Four columns hold the plate of a small drone above its propeller guard. 24,000 are needed a year.

- Distance from the plate's underside to the guard's seat: 15 mm.
- The guard's seat is a round socket, 4.0 mm across at its bottom and 1 mm deep.
- An M2 screw enters each end on the axis, 3.5 to 4.9 mm deep.
- A square-cornered video unit passes 2.47 mm from the axis of two of the columns, and mustn't touch them.
- A soft holder with a 3.6 mm bore is pushed onto one column and must grip.
- Pressing a propeller on loads one column with up to 55 N along its axis.
- All four should be the same part, usable either way up.

Round, short and threaded at both ends: this is a bar-turning job. I use 7075-T6, because M2 threads in it hold well with only 3.5 mm of screw.

The diameter is caught between two neighbours. The holder needs more than 3.6 to grip, and the guard's socket allows less than 4.0. At 3.8 the post enters the socket with 0.1 a side and leaves 0.57 to the video unit. Round the thread, 8.2 mm² of metal remains, so 55 N gives about 7 MPa.

The length is 15, the distance itself. A 1.6 core runs right through, and each end is threaded M2 for 6 mm, past the deepest screw. Both ends have the same 0.3 chamfer, which leads the post into socket and holder, so it can't be fitted wrong way up.

The part in build123d (millimetres):

```python
"""Post."""

from build123d import *

M2 = 2
M2_PITCH = 0.4
POST_D, POST_L, POST_THREAD, POST_CHAMFER = 3.8, 15, 6, 0.3
BASE = (Align.CENTER, Align.CENTER, Align.MIN)
HANG = (Align.CENTER, Align.CENTER, Align.MAX)

# Knurled between its ends, and drawn plain
with BuildPart() as post:
    Cylinder(POST_D / 2, POST_L, align=BASE)
    chamfer(post.edges().filter_by(GeomType.CIRCLE), POST_CHAMFER)
    Hole((M2 - M2_PITCH) / 2)
    for z, align in ((0, BASE), (POST_L, HANG)):
        with Locations((0, 0, z)):
            Cylinder(M2 / 2, POST_THREAD, align=align, mode=Mode.SUBTRACT)

result = post.part
```
